Small rotors at the corners of a spraying drone correct its attitude, and half of them turn clockwise seen from above. This propeller sits on a motor's end face, over a stub 6 mm across and 2.8 mm high with a flat 2.4 mm from the axis. An M3 thread runs down the stub's middle. From the shaft, the nearest lift rotor's disc begins at 204 mm. Fittings on the body's lid, under part of the disc, come to 18 mm below the motor's end face. It should lift about 8 N at 7,500 rpm on 0.12 N·m, in rain and spray. The run is 800 a year.

The propeller is one piece with two blades, moulded in glass-filled nylon, since the twisted blades would be slow to machine even at 800 a year.

It is 304 mm across, which leaves 52 mm to the lift rotor's disc. The chord is widest, 24 mm, at half radius, and the pitch is 115 mm. The blades' lowest edges hang about 2 mm under the hub's seat, so roughly 16 mm stays free above the lid's fittings.

The hub is 12 mm across and 7.5 mm high. A recess 3 mm deep copies the stub and its flat with 0.1 mm of room across. The flat carries the torque, and the M3 screw only holds the propeller down.

At 7,500 rpm each blade pulls about 270 N on a root of some 25 mm², or 11 MPa. Its 4 N of lift, about 100 mm out, adds some 29 MPa of bending. The root is therefore the thickest part, at 3.4 mm, thinning to 1.1 mm at the tip.

The model, in CadQuery:

```python
"""CW trim propeller. The origin is on the shaft's axis, 2.5 mm above the motor's end face; z points up."""

import math
import cadquery as cq

SIDES = (1, -1)
CLEAR = {3: 3.4, 4: 4.5, 5: 5.5}  # clearance holes, ISO 273
STUB_D, STUB_L, STUB_FLAT, TRIM_HUB_D, TRIM_HUB_Z = 6, 2.8, 2.4, 12, (-2.5, 5)
TRIM_PITCH = 115
EDGE_T = 0.9
CAMBER = 0.04
TRIM_ROWS = ((4.2, 7, 3.4, 0), (14, 9, 3.2, 0.25), (30, 15, 2.8, 0.65), (50, 22, 2.5, 1), (75, 24, 2.2, 1), (100, 22, 1.9, 1), (125, 17, 1.6, 1), (142, 11, 1.3, 1), (152, 5, 1.1, 1))


def aerofoil(row, pitch, hand):
    """Points of a blade's section from leading to trailing edge: y, the camber line's height, half the thickness."""
    r, chord, thick, blend = row
    rise, points = blend * min(pitch / (2 * math.pi * r), 0.45), []
    for s in (0, 0.08, 0.2, 0.4, 0.6, 0.8, 1):
        foil = EDGE_T + (thick - EDGE_T) * math.sin(math.pi * s ** 0.7)
        middle = chord * (rise * (0.5 - s) + blend * CAMBER * 4 * s * (1 - s))
        points.append((hand * chord * (0.5 - s), middle, (blend * foil + (1 - blend) * thick) / 2))
    return points


def blade_body(rows, pitch, hand):
    """A twisted blade along +x; hand 1 lifts when it turns anticlockwise."""
    sections = []
    for row in rows:
        points = aerofoil(row, pitch, hand)
        x, ends = row[0], (points[0], points[-1])
        inset = 1 - 0.2 * points[0][2] / row[1]
        back, face = [[cq.Vector(x, y * inset, z + s * t) for y, z, t in points] for s in SIDES]
        nose, tail = [cq.Vector(x, y, z) for y, z, _ in ends]
        lands = [(back[-1], tail), (tail, face[-1]), (face[0], nose), (nose, back[0])]
        lines = [cq.Edge.makeLine(a, b) for a, b in lands]
        sections.append(cq.Wire.assembleEdges([
            cq.Edge.makeSpline(back, parameters=list(range(7))),
            *lines[:2],
            cq.Edge.makeSpline(face[::-1], parameters=list(range(7))),
            *lines[2:],
        ]))
    return cq.Workplane(obj=cq.Solid.makeLoft(sections))


def flatted(d, flat, z, length):
    """A round bar along +z from height z, with a flat on its +y side."""
    half = math.sqrt((d / 2) ** 2 - flat ** 2)
    return (
        cq.Workplane("XY", origin=(0, 0, z))
        .moveTo(-half, flat)
        .threePointArc((0, -d / 2), (half, flat))
        .close()
        .extrude(length)
    )


hand = -1

low, high = TRIM_HUB_Z
hub = (
    cq.Workplane("XZ")
    .polyline([(0, high), (TRIM_HUB_D / 2 - 0.2, high), (TRIM_HUB_D / 2, 0.3), (TRIM_HUB_D / 2 - 0.1, low), (0, low)])
    .close()
    .revolve(360, (0, 0, 0), (0, 1, 0))
)
blade = blade_body(TRIM_ROWS, TRIM_PITCH, hand)
bore = cq.Workplane("XY", origin=(0, 0, low)).circle(CLEAR[3] / 2).extrude(high - low)

result = (
    hub.union(blade)
    .union(blade.rotate((0, 0, 0), (0, 0, 1), 180))
    .cut(flatted(STUB_D + 0.1, STUB_FLAT + 0.05, low, STUB_L + 0.2))
    .cut(bore)
)
```
